- Job: insulate and hold two live steel nut plates inside the earthed tube of a strip heater.
- Datum: the end face of the heater's ceramic core; y runs from it toward the tube's end, x across from the centreline, positive to the right when facing the core.
- Plates: 11.2 × 29 × 3 mm, corner radius 1.5 mm, centred at x = ±9, y = 23.4.
- Each takes a stud from above, with an 8.7 mm bush round it, at (9, 13.9) and (−9, 32.9).
- Each stud is driven at 3 N m, then pulls its plate up with 700 N against the tube's top wall.
- Wires from the core run at x = ±14.8 to y = 12.9, and are welded to the plates before this piece goes on. A live strip, 15 × 4 mm, lies across the middle at y = 3.5.
- Tube bore: 36.5 × 6.6 mm. A 1 mm insulating sheet goes underneath. An end plug stands at y = 39.4.
- Live metal needs 1 mm of solid insulation. About 215 °C.
- 10,000 a year.

The plates must not turn, and they arrive already welded to their wires, so the block has to drop over them from above. That makes it a tray, open below. The same shape lifts straight out of a press die. It is dry-pressed in steatite and fired.

It is 35.8 × 39.4 × 5.2 mm, which leaves room for the sheet in the 6.6 mm bore. The roof is 2 mm thick and works only in compression, between plate and tube.

Two pockets, 11.6 × 29.4 mm, give each plate 0.2 mm a side. The plate bears on the pocket's sides about 22.4 mm apart, so 3 N m becomes 134 N, and it turns only about 1 degree. The thinnest wall, at the pockets' ends, is 1.3 mm.

A mouth 31.5 mm wide reaches 14 mm in from the core, to clear the wires and the cross strip. The 9 mm holes take the bushes.

CAD program (CadQuery, mm):

```python
"""Terminal block. A tray, open below: two long pockets key the anchors (the nut plates), and the mouth takes the tails (the wires from the core) and the link (the live strip).

The origin is at the middle of the tube's length, level with the top of the roof. The core's end face is at y = -75, and y runs toward the core:
the brief's y is -75 minus the y here. x is the same in both.
"""

import cadquery as cq

STRIP_L = 304.8
TAB_L = 26
RAMP_L = 10
FULL_Y = STRIP_L / 2 - TAB_L - RAMP_L  # the tube keeps its full section this far from the middle
STUD_X, STUD_Y, STUD_STEP = 9, 44.5 - STRIP_L / 2, 19
STUDS = [(-STUD_X, STUD_Y), (STUD_X, STUD_Y + STUD_STEP)]
STUD_HOLE = 9
CORE_W = 35.8
CORE_R = 0.8
PASS_PITCH = 9
CORE_Y = -75
PLUG_T = 2
PLUG_Y = FULL_Y - PLUG_T
TRAY_L, ROOF, POCKET_PLAY, MOUTH_W, MOUTH_L = PLUG_Y + CORE_Y, 2, 0.4, 31.5, 14
WIRE_D = 0.4
COIL_R = 1.3
LEAD_X = [side * PASS_PITCH / 2 - COIL_R for side in (-1, 1)]  # where the wire leaves each leg
ANCHOR_W = 2 * (PASS_PITCH - LEAD_X[0] - WIRE_D / 2 - STUD_X)  # its outer edge meets the coil's tail
ANCHOR_L = 29
ANCHOR_T = 3
ANCHOR_R = 1.5
ANCHOR_Y = STUD_Y + STUD_STEP / 2
TRAY_H = ROOF + ANCHOR_T + POCKET_PLAY / 2

pockets = (
    cq.Workplane("XY", origin=(0, ANCHOR_Y, -ROOF))
    .pushPoints([(-STUD_X, 0), (STUD_X, 0)])
    .rect(ANCHOR_W + POCKET_PLAY, ANCHOR_L + POCKET_PLAY)
    .extrude(-TRAY_H)
    .edges("|Z")
    .fillet(ANCHOR_R)
)
mouth = (
    cq.Workplane("XY", origin=(0, CORE_Y, -ROOF))
    .rect(MOUTH_W, 2 * MOUTH_L)
    .extrude(-TRAY_H)
    .edges("|Z")
    .fillet(ANCHOR_R / 3)
)
stud_holes = cq.Workplane("XY").pushPoints(STUDS).circle(STUD_HOLE / 2).extrude(-TRAY_H)

tray = (
    cq.Workplane("XY")
    .box(CORE_W, TRAY_L, TRAY_H, centered=(True, False, False))
    .translate((0, -PLUG_Y, -TRAY_H))
    .edges("|Y")
    .fillet(CORE_R)
    .cut(pockets)
    .cut(mouth)
    .cut(stud_holes)
)

result = tray
```
